- This jaw of a lab clamp backs the glass with two fingers while a single opposing finger presses midway between them.
- All sizes from the pivot axis. Pivot pin 4.94 mm; head pocket 16.1 mm high there, narrowing 0.04 mm per mm toward the rod.
- The other jaw's ears turn inside this one: 11.6 mm wide, 5.5 mm radius.
- Spring leg: pushes outward 4.9 mm from the axis, 11 mm out.
- Thumb screw tip: slides on the back, 9.3 mm from the axis, 18 to 21 mm out.
- Glass: 5 to 80 mm, centred about 84 mm out, jaw 27° open at 80 mm.
- Opposing finger: up to 12 mm wide, must pass between.
- A soft skin, 1.2 mm thick, goes on from 33 mm outward.
- Squeeze: 130 N at worst. On thin tubes only 27 N, which must still resist 0.5 N m of tipping.
- 20,000 a year, wet benches.

Tipping sets the spread. With 27 N of squeeze, 0.5 N m needs each finger at least 18.5 mm off centre, so they stand at 19.5 mm, 39 mm apart. The opposing finger passes between them easily.

A branching shape with ears suits a zinc die casting, drilled 5 mm for the pivot, tumbled and nickel plated. The yoke is 15.6 mm wide outside and 11.8 mm inside, so it runs in the pocket and over the other jaw's ears.

The shank is 10.6 × 8.5 mm with a shallow channel that keeps the wall even. Under the screw tip it sees about 100 MPa, against a yield of about 230. The channel ends before the neck, which is solid, about 9.6 × 6.7 mm: 130 N × 41 mm over 71 mm³ is 75 MPa. Rounded corners in the crotch spread the stress where the fingers part.

Each finger is 6.1 mm wide before its skin and bends inward by 39°, so it still hooks round 80 mm glass by about 6°.

The part in FreeCAD (millimetres):

```python
"""Forked jaw."""

from math import acos, atan2, cos, degrees, hypot, radians, sin, tan

import FreeCAD as App
import Part
from FreeCAD import Vector

DRAFT, SHANK_DRAFT, CORE_DRAFT = 1.5, 1, 2
SHANK_FACE, SHANK_BACK, SHANK_HALF, SHANK_R = 0.8, 9.3, 5.3, 1.2
PARTING = 3.2
CHANNEL_HALF, CHANNEL_R = 2.3, 0.5
CHANNEL_X, CHANNEL_FLOOR, SHALLOW_X, SHALLOW_FLOOR = 17.5, 3.3, 38, 2.6
SEAT_X, SEAT_HALF, SEAT_FLOOR = 13, 4, 4.9  # the spring's seat
EAR_R, EAR_FOOT, HEEL_X = 5.5, 9, -3
YOKE_GAP_HALF = 5.9
YOKE_HALF = 7.8
YOKE_FLOOR, YOKE_X, YOKE_END_X = 6.5, 8.5, 10.5
COAT_X, COAT_EDGE_R = 33, 2.2
COAT = 1.2
COAT_LIP = 0.7
BLEND_X, BLEND = 45, 1.6  # under the skin the shank tapers into the finger, with no step
COAT_FACE, COAT_BACK, COAT_HALF = SHANK_FACE - COAT_LIP, SHANK_BACK + COAT_LIP, SHANK_HALF + COAT_LIP
TIP_X, BEND_R, TAPER_R = 110, 6, 150
CHANNEL_END_HALF = 1.8
FORK_FACE = [(COAT_X, COAT_FACE), (54, 0), (85.5, 3), (103, -8.5), (TIP_X, -10.5)]
FORK_BACK = [(COAT_X, COAT_BACK), (53, 8.5), (85.5, 13), (TIP_X, -5)]
FINGER_PITCH, FINGER_W, FINGER_TIP_R, FINGER_TAPER_X = 39, 8.5, 3.5, 76
NECK_X, SHOULDER_X, CROTCH_X, ARMPIT_X = 44.5, 52, 52, 58.5
SHOULDER_R, CROTCH_R = 4, 2
FORK_CHANNEL_END = 44  # the neck is solid
PIVOT_HOLE = 5
ROOT_X = -EAR_R - 1
SHANK_CHANNEL = [(SEAT_X, SEAT_HALF, SEAT_FLOOR), (CHANNEL_X, CHANNEL_HALF, CHANNEL_FLOOR), (COAT_X, CHANNEL_HALF, CHANNEL_FLOOR),
                 (SHALLOW_X, CHANNEL_HALF, SHALLOW_FLOOR)]
FORK_CHANNEL = [(ROOT_X, YOKE_GAP_HALF, YOKE_FLOOR), (YOKE_X, YOKE_GAP_HALF, YOKE_FLOOR), (YOKE_END_X, SEAT_HALF, SEAT_FLOOR),
                *SHANK_CHANNEL, (FORK_CHANNEL_END, CHANNEL_END_HALF, SHANK_FACE)]


def slope(angle):
    return tan(radians(angle))


def both_sides(corners):
    """A closed outline from its half on one side of the first axis, through rows of (a, b, radius)."""
    return corners + [(a, -b, radius) for a, b, radius in reversed(corners) if b]


def rounded(corners):
    """A flat outline with its corners rounded, through pairs of (point, radius)."""
    bends = []
    for i, (point, radius) in enumerate(corners):
        before = (corners[i - 1][0] - point).normalize()
        after = (corners[(i + 1) % len(corners)][0] - point).normalize()
        half_angle = before.getAngle(after) / 2
        reach = radius / tan(half_angle)
        middle = point + (before + after).normalize() * (radius / sin(half_angle) - radius)
        bends.append((point + before * reach, middle, point + after * reach, radius))

    edges = []
    for i, (start, middle, end, radius) in enumerate(bends):
        edges.append(Part.LineSegment(bends[i - 1][2], start).toShape())
        if radius:
            edges.append(Part.Arc(start, middle, end).toShape())
    return Part.Wire(edges)


def channel(rows):
    """The channel in a jaw's inner face, through rows of (x, half width, floor)."""
    sections = []
    for x, half, floor in rows:
        outline = both_sides([(y, half - (y - PARTING) * slope(CORE_DRAFT), radius)
                              for y, radius in ((floor, CHANNEL_R), (-EAR_R - 1, 0))])
        sections.append(rounded([(Vector(x, y, z), radius) for y, z, radius in outline]))
    return Part.makeLoft(sections, True, True)


def shank(ear_half):
    """The root of a jaw, from its ears to under the skin, through rows of (x, half width, face, back)."""
    below = -EAR_R - 2 * SHANK_R
    rows = [(x, ear_half, below, SHANK_BACK) for x in (ROOT_X, EAR_FOOT)]
    rows += [(x, SHANK_HALF, SHANK_FACE, SHANK_BACK) for x in (CHANNEL_X, COAT_X)]
    rows += [(BLEND_X, SHANK_HALF - BLEND, SHANK_FACE + BLEND / 2, SHANK_BACK - BLEND)]
    sections = []
    for x, half, face, back in rows:
        outline = both_sides([(y, half - abs(y - PARTING) * slope(SHANK_DRAFT), radius)
                              for y, radius in ((back, SHANK_R), (PARTING, 0), (face, SHANK_R))])
        sections.append(rounded([(Vector(x, y, z), radius) for y, z, radius in outline]))
    root = Part.makeLoft(sections, True, True)

    foot_angle = degrees(atan2(SHANK_FACE, EAR_FOOT) - acos(EAR_R / hypot(EAR_FOOT, SHANK_FACE)))
    start, end = 180 + DRAFT, 360 + foot_angle
    z = -YOKE_HALF - 1
    ear = [Vector(EAR_R * cos(radians(a)), EAR_R * sin(radians(a)), z) for a in (start, (start + end) / 2, end)]
    rear = -EAR_R - PARTING * slope(DRAFT)
    outline = Part.makePolygon([
        ear[2],
        Vector(EAR_FOOT, SHANK_FACE, z),
        Vector(BLEND_X, SHANK_FACE, z),
        Vector(BLEND_X, SHANK_BACK + 1, z),
        Vector(HEEL_X, SHANK_BACK + 1, z),
        Vector(-EAR_R, 2 * PARTING, z),
        Vector(rear, PARTING, z),
        ear[0],
    ])
    side = Part.Face(Part.Wire([Part.Arc(*ear).toShape(), *outline.Edges]))
    return root.common(side.extrude(Vector(0, 0, 2 * (YOKE_HALF + 1))))


def fork_plan():
    middle, tip_x = FINGER_PITCH / 2, TIP_X - FINGER_TIP_R
    inner, outer = middle - FINGER_W / 2, middle + FINGER_W / 2
    # the tip rounds the far corner where the finger's tapering sides would meet
    taper = (FINGER_W / 2 - FINGER_TIP_R) / (tip_x - FINGER_TAPER_X)
    outline = both_sides([
        (CROTCH_X, 0, 2 * CROTCH_R),
        (ARMPIT_X, inner, CROTCH_R),
        (FINGER_TAPER_X, inner, TAPER_R),
        (tip_x + FINGER_TIP_R / taper, middle, FINGER_TIP_R * hypot(1, taper)),
        (FINGER_TAPER_X, outer, TAPER_R),
        (SHOULDER_X, outer, SHOULDER_R),
        (NECK_X, COAT_HALF, CROTCH_R),
        (0, COAT_HALF, 0),
    ])
    return rounded([(Vector(x, 0, z), radius) for x, z, radius in outline])


def fingers(plan, face, back, inset):
    """The coated length of a jaw: the outside of its skin, or the casting so far beneath it."""
    def run_on(line):
        points = [Vector(x, y, 0) for x, y in line]
        first, second, before, last = (points[i] for i in (0, 1, -2, -1))
        return [(first + (first - second).normalize() * BEND_R, 0), *((p, BEND_R) for p in points[1:-1]),
                (last + (last - before).normalize() * BEND_R, 0)]

    # the walls lean by the draft, and have the plan's size at the parting
    ends = [
        plan.makeOffset2D(-inset - rise * slope(DRAFT)).translated(Vector(0, PARTING + rise, 0))
        for rise in (-FINGER_PITCH / 2, FINGER_PITCH / 2)
    ]
    body = Part.makeLoft(ends, True, True)

    side = rounded(run_on(face) + run_on(back)[::-1])
    side = side.makeOffset2D(-inset).translated(Vector(0, 0, -FINGER_PITCH))
    body = body.common(Part.Face(side).extrude(Vector(0, 0, 2 * FINGER_PITCH)))
    body = body.common(
        Part.makeBox(TIP_X, 4 * FINGER_PITCH, 4 * FINGER_PITCH, Vector(COAT_X, -2 * FINGER_PITCH, -2 * FINGER_PITCH))
    ).removeSplitter()

    rims = []
    for f in body.Faces:
        u0, u1, v0, v1 = f.ParameterRange
        if abs(f.normalAt((u0 + u1) / 2, (v0 + v1) / 2).y) > 0.5:
            rims += f.Edges
    rims = [e for e in rims if sum(e.isSame(other) for other in rims) == 1 and e.CenterOfMass.x > COAT_X + 0.1]
    return body.makeFillet(COAT_EDGE_R - inset, rims)


casting = shank(YOKE_HALF).fuse(fingers(fork_plan(), FORK_FACE, FORK_BACK, COAT)).cut(channel(FORK_CHANNEL))
pivot = Part.makeCylinder(PIVOT_HOLE / 2, 2 * (YOKE_HALF + 1), Vector(0, 0, -YOKE_HALF - 1))

result = casting.cut(pivot).removeSplitter()
Part.show(result)
```
